A reduction wheel that has to reach down round a fixed tower in a servo. Datum: the bush face on top of the tower, z = 0, on the wheel's axis.
- Tower: 7 mm across, top at z = -0.3, with a 5 mm bush flange on it.
- Driver: 11-tooth pinion, module 0.3, 20 degrees, shift +0.4, at 8.4 mm centres, teeth from z = -4.55 to -2.65. Reduction 45:11.
- Carrier: 10-tooth pinion, module 0.4, shift +0.4, standing on the bush. Its teeth are turned down to 4.6 mm from z = 0 to 1.8, with a shoulder above.
- Only the carrier may touch the bush.
- Other gears: one below z = -4.55, one above z = 2.0, and a 6.4 mm pinion 8.4 mm away above z = -2.5.
- 0.28 N·m at stall, 1,500 rpm unloaded, greased.
- 3,000 a year.

The teeth must sit about 4.5 mm below the only place where the wheel can be held, so it becomes a hat: a toothed brim, a sleeve and a crown.

- **Brim:** 45 teeth of module 0.3, shift -0.4, 1.5 mm wide, from z = -4.3 to -2.8. This is inside the driver's face and 0.25 mm above the gear below.
- **Sleeve:** 7.6 mm bore, 0.3 mm clear of the tower all round. Its 9.4 mm outside leaves 0.5 mm to the neighbouring pinion.
- **Crown:** 1.7 mm thick, against the carrier's shoulder. It ends 0.1 mm above the bush, so that only the carrier runs there.

The tooth force is 0.28 / 0.00675 = 41 N and acts about 4.5 mm below the seat's middle, so it tries to tilt the hat. The broached hole therefore grips the carrier's tips by 0.04 mm. The pilot hole is 3.5 mm, so that the corners of the ribs clear the carrier's rounded roots by 0.02 mm; with a 3.4 mm hole they would cut 0.01 mm into them. The wheel is turned and hobbed from 420 stainless steel, then hardened.

The part in build123d (millimetres):

```python
"""Wheel 2. Here z = 0 is the brim's underside, 4.3 mm below the brief's datum."""

from collections import namedtuple
from math import acos, cos, pi, radians, sin, tan
from build123d import *

edge_break = 0.2
Gear = namedtuple("Gear", "module teeth shift backlash")
pressure_angle, shift, backlash = 20, 0.4, 0.02
wheel_2 = Gear(0.3, 45, -shift, backlash)
pinion_2 = Gear(0.4, 10, shift, 0)
wheel_2_width = 1.5
seat_2_d = 4.6
pilot_2_d = 3.5  # at 3.4 the ribs' corners would cut into the pinion's roots
seat_press, seat_play, gear_chamfer = 0.02, 0.02, 0.1  # a wheel grips on its pinion's tips and is free on the flanks
hat_d, hat_bore, hat_height, crown = 9.4, 7.6, 6.1, 1.7  # gear 2 covers the tower
hat_press = 0.04  # the hat's teeth overhang its seat, so it grips harder, on ground tips
UP = (Align.CENTER, Align.CENTER, Align.MIN)


def polar(r, angle):
    return r * cos(angle), r * sin(angle)


def tip_d(gear):
    return gear.module * (gear.teeth + 2 + 2 * gear.shift)


def root_d(gear):
    return tip_d(gear) - 4.5 * gear.module


def base_d(gear):
    return gear.module * gear.teeth * cos(radians(pressure_angle))


def half_tooth(gear, r):
    """Half the angle that an involute tooth fills at radius r, in radians."""
    pressure, roll = radians(pressure_angle), acos(min(base_d(gear) / 2 / r, 1))
    thickness = gear.module * (pi / 2 + 2 * gear.shift * tan(pressure)) - gear.backlash
    return thickness / (gear.module * gear.teeth) + tan(pressure) - pressure - tan(roll) + roll


def tooth_gaps(gear):
    """All the gaps of a gear, with rounded roots; a tooth stands on +X."""
    root, outside = root_d(gear) / 2, tip_d(gear) / 2 + 0.1 * gear.module
    start = max(base_d(gear) / 2, root + 0.3 * gear.module)
    radii = [start + (outside - start) * k / 4 for k in range(5)]
    left = [polar(r, pi / gear.teeth - half_tooth(gear, r)) for r in radii]
    right = [(x, -y) for x, y in left]
    with BuildSketch() as gap:
        with BuildLine():
            Spline(left)
            ThreePointArc(left[-1], (outside, 0), right[-1])
            Spline(right)
            ThreePointArc(right[0], (root, 0), left[0])
        make_face()
    with BuildSketch() as gaps:
        with PolarLocations(0, gear.teeth, start_angle=180 / gear.teeth):
            add(gap.sketch)
    return gaps.sketch


def seat_hole(pinion, seat_d, pilot_d, press=seat_press):
    """Corners of the broached hole that takes a pinion's turned-down teeth."""
    base, outer, middle = base_d(pinion) / 2, (seat_d - press) / 2, pi / pinion.teeth
    foot = (pilot_d / 2, middle - 0.7 * (middle - half_tooth(pinion, base)))  # clear of the rounded root
    flank = [foot] + [(r, half_tooth(pinion, r) + seat_play / 2 / r) for r in (base, (base + outer) / 2, outer)]
    tooth = [*((r, -a) for r, a in flank), (outer, 0), *reversed(flank)]
    return [polar(r, a + 2 * pi * k / pinion.teeth) for k in range(pinion.teeth) for r, a in tooth]


def seat_mouth_d(seat_d):
    """The countersink that leads a pinion into its wheel."""
    return seat_d + 2 * gear_chamfer


with BuildPart() as wheel:
    Cylinder(tip_d(wheel_2) / 2, wheel_2_width, align=UP)
    Cylinder(hat_d / 2, hat_height, align=UP)
    chamfer(wheel.edges().group_by(Axis.Z)[-1], edge_break)
    Cylinder(hat_bore / 2, hat_height - crown, align=UP, mode=Mode.SUBTRACT)
    with Locations((0, 0, hat_height)):
        CounterSinkHole(pilot_2_d / 2, seat_mouth_d(seat_2_d) / 2, counter_sink_angle=90)
    with BuildSketch():
        add(tooth_gaps(wheel_2))
        Polygon(*seat_hole(pinion_2, seat_2_d, pilot_2_d, hat_press), align=None)
    extrude(amount=hat_height, mode=Mode.SUBTRACT)

result = wheel.part
```
